We need a housing for the wiring of a motor-driven valve on a punch press, 300 a year. Datum: centre of its mounting face, x outward, z toward the press.

It sits on an aluminium block that spans y ±30 and z -19 to 18, with M4 threads at y ±24.5, z 2. An M8 proximity switch comes out of the block at y 0, z 9. It passes into the housing and is locked there by a nut 13 mm across flats.

Inside goes an eight-pole terminal strip, 53 x 14 mm, on a bracket held through the -y wall by two M3 screws at x 24.5, z ±11.5. Two cables leave toward +y through M20 x 1.5 and M12 x 1.5 glands, 24 and 14 mm across flats. It also needs an M3 earth stud, whose nut a hand tool can reach, and an M12 x 1.5 vent.

Room: x to 60, y ±40, z -36 to 35. Keep out oil mist.

At 300 a year a die-casting tool is hard to repay, and milling from solid would turn most of the block to chips. I choose sand casting in A356 with a cored room of 62 x 40 mm.

The mould parts at mid-width and the outside has 1° of draft both ways. The box is 50.5 mm deep and 72 mm wide. Apart from spot faces, only the mounting face, lid face and lower cover face are milled flat.

The side walls are 5 mm. After a 0.5 mm spot face the M20 gland has 4.5 mm, three turns of thread. Four corner bosses take the lid's M3 screws without thickening the whole wall.

The lid opening gives access to strip and switch. A second opening below, 28 x 62 mm, lies straight under the earth stud, so its nut can be reached before the bracket goes in.

Round the switch's Ø9 window the mounting face has a recess 1.4 mm deep. A 1.8 mm O-ring there is squeezed by 22 % against the block.

The part in CadQuery (millimetres):

```python
"""Connection box."""

from math import radians, tan

import cadquery as cq

PITCH = {2: 0.4, 3: 0.5, 4: 0.7, 5: 0.8}
CLEAR = {3: 3.4, 4: 4.5, 5: 5.5, 8: 9}
DRILL_PAST = 3  # pitches of core hole under a blind thread
BOX_M = 4
LID_M = 3
BRACKET_M = 3
EARTH_M = 3
SWITCH_Z = 130
BOX_SCREWS = [(-24.5, 123), (24.5, 123)]  # y, z
CORD = 1.8
BOX_Z = 121
BOX_L, BOX_W, BOX_H, BOX_R, DRAFT = 50.5, 72, 49, 3, 1
SUMP_X, SUMP_Z, SUMP_BLEND = (7, 47.5), -30.5, 1.5
BOX_BACK, ROOM_W, ROOM_H, ROOM_R, ROOM_FILLET = 4.5, 62, 40, 3, 2
BOSS_R, BOSS_L = 4.5, 9.5
SUMP_OPENING_X, SUMP_OPENING_R = (13, 41), 6
LID_SCREWS = [(i * 31.5, j * 20) for i in (-1, 1) for j in (-1, 1)]  # y, z
COVER_SCREWS = [(x, j * 31.5) for x in (11.3, 43.2) for j in (-1, 1)]
LID_TAP = 6.5
BRACKET_SCREWS = [(24.5, j * 11.5) for j in (-1, 1)]  # x, z
BRACKET_SPOT_D, BRACKET_SPOT_DEPTH, BRACKET_SPOT_R = 15, 2.5, 2
SPOT = 0.5  # depth of the other spot faces
EARTH_AT, EARTH_SPOT_D = (23.5, -25), 8
VENT_AT = (16, 0)
VENT_SPOT_D = 22
SWITCH_WINDOW_D, SWITCH_SPOT_D, BOX_SCREW_SPOT_D = 9, 16, 9
WINDOW_RING, WINDOW_RING_DEPTH = 10, 1.4  # the O-ring that seals the window against the block
WINDOW_RING_SEAT = WINDOW_RING + 2 * CORD
ENTRY_DEPTH = 12
MAIN_ENTRY, MAIN_ENTRY_D, MAIN_SPOT_D = (34, 7.5), 20, 28  # x, z, M20 x 1.5
LINK_ENTRY, SMALL_ENTRY_D, LINK_SPOT_D = (34, -21.5), 12, 17  # M12 x 1.5


def drill(body, face, points, *holes):
    """Holes, each a diameter and a depth, sunk into the face at every point."""
    for d, depth in holes:
        body = body.copyWorkplane(face).pushPoints(points).hole(d, depth)
    return body


def tapped(d, depth):
    """A blind metric thread with its core hole."""
    return (d, depth), (d - PITCH[d], depth + DRILL_PAST * PITCH[d])


def box_body(stock=0):
    """The connection box's outside, drafted from the mould's parting, y = 0, with stock on the three faces that are milled."""
    crown, over = BOX_W / 2 * tan(radians(DRAFT)), stock + 2 * BOX_R
    half, near, far = BOX_H / 2 + crown, SUMP_X[0] - crown, SUMP_X[1] + crown
    parting = (
        cq.Sketch()
        .polygon([(-over, -half), (near, -half), (near, SUMP_Z - over), (far, SUMP_Z - over), (far, -half), (BOX_L + over, -half),
                  (BOX_L + over, half), (-over, half), (-over, -half)])
        .vertices(cq.selectors.BoxSelector((0, SUMP_Z, -1), (BOX_L, 0, 1)))
        .fillet(SUMP_BLEND)
        .reset()
    )
    milled = cq.Workplane("XY", origin=(-stock, 0, SUMP_Z - stock)).box(
        BOX_L + 2 * stock, 2 * BOX_W, 2 * BOX_H, centered=(False, True, False)
    )
    return (
        cq.Workplane("XZ")
        .placeSketch(parting)
        .extrude(BOX_W / 2, both=True, taper=DRAFT)
        .faces("<Y or >Y")
        .edges()
        .filter(lambda e: -stock - BOX_R < e.Center().x < BOX_L + stock + BOX_R and e.Center().z > SUMP_Z - stock - BOX_R)
        .fillet(BOX_R)
        .intersect(milled)
    )


def room_outline(bosses):
    room = cq.Sketch().rect(ROOM_W, ROOM_H).vertices().fillet(ROOM_R).reset()
    if bosses:
        room = room.push(LID_SCREWS).circle(BOSS_R, mode="s").reset()
    return room


def sump_opening():
    return (
        cq.Sketch()
        .push([(sum(SUMP_OPENING_X) / 2, 0)])
        .rect(SUMP_OPENING_X[1] - SUMP_OPENING_X[0], ROOM_W)
        .reset()
        .vertices()
        .fillet(SUMP_OPENING_R)
        .reset()
    )


def box_room(prints=0):
    """The cored room, with core prints of that length."""
    front = cq.Workplane("YZ", origin=(BOX_L - BOSS_L, 0, 0)).placeSketch(room_outline(True)).extrude(BOSS_L + prints)
    sump = cq.Workplane("XY").placeSketch(sump_opening()).extrude(SUMP_Z - prints)
    return (
        cq.Workplane("YZ", origin=(BOX_BACK, 0, 0))
        .placeSketch(room_outline(False))
        .extrude(BOX_L - BOSS_L - BOX_BACK)
        .faces("<X")
        .edges()
        .fillet(ROOM_FILLET)
        .union(front)
        .union(sump)
    )


def screw_wells():
    return (
        cq.Workplane("XZ", origin=(0, -BOX_W / 2, 0))
        .pushPoints(BRACKET_SCREWS)
        .circle(BRACKET_SPOT_D / 2)
        .extrude(-BRACKET_SPOT_DEPTH)
        .faces(">Y")
        .edges()
        .fillet(BRACKET_SPOT_R)
    )


box = box_body().cut(box_room()).cut(screw_wells())
box = drill(box, cq.Workplane("XZ", origin=(0, -BOX_W / 2, 0)), BRACKET_SCREWS, (CLEAR[BRACKET_M], 6))

top = cq.Workplane("XY", origin=(0, 0, BOX_H / 2 + 1))
for at, d, spot in ((EARTH_AT, EARTH_M, EARTH_SPOT_D), (VENT_AT, SMALL_ENTRY_D, VENT_SPOT_D)):
    box = drill(box, top, [at], (spot, 1 + SPOT), (d, 6))

for (x, z), d, spot in ((MAIN_ENTRY, MAIN_ENTRY_D, MAIN_SPOT_D), (LINK_ENTRY, SMALL_ENTRY_D, LINK_SPOT_D)):
    box = drill(box, cq.Workplane("ZX", origin=(x, BOX_W / 2, z)), [(0, 0)], (spot, SPOT), (d, ENTRY_DEPTH))

back = cq.Workplane(cq.Plane(origin=(0, 0, SWITCH_Z - BOX_Z), xDir=(0, 1, 0), normal=(-1, 0, 0)))
box = drill(box, back, [(0, 0)], (SWITCH_WINDOW_D, BOX_BACK + 1), (WINDOW_RING_SEAT, WINDOW_RING_DEPTH))

floor = cq.Workplane("YZ", origin=(BOX_BACK, 0, 0))
box = drill(box, floor, [(0, SWITCH_Z - BOX_Z)], (SWITCH_SPOT_D, SPOT))
box = drill(box, floor, [(y, z - BOX_Z) for y, z in BOX_SCREWS], (BOX_SCREW_SPOT_D, SPOT), (CLEAR[BOX_M], BOX_BACK))

box = drill(box, cq.Workplane("YZ", origin=(BOX_L, 0, 0)), LID_SCREWS, *tapped(LID_M, LID_TAP))
under = cq.Workplane(cq.Plane(origin=(0, 0, SUMP_Z), xDir=(1, 0, 0), normal=(0, 0, -1)))
box = drill(box, under, COVER_SCREWS, *tapped(LID_M, LID_TAP))

result = box
```
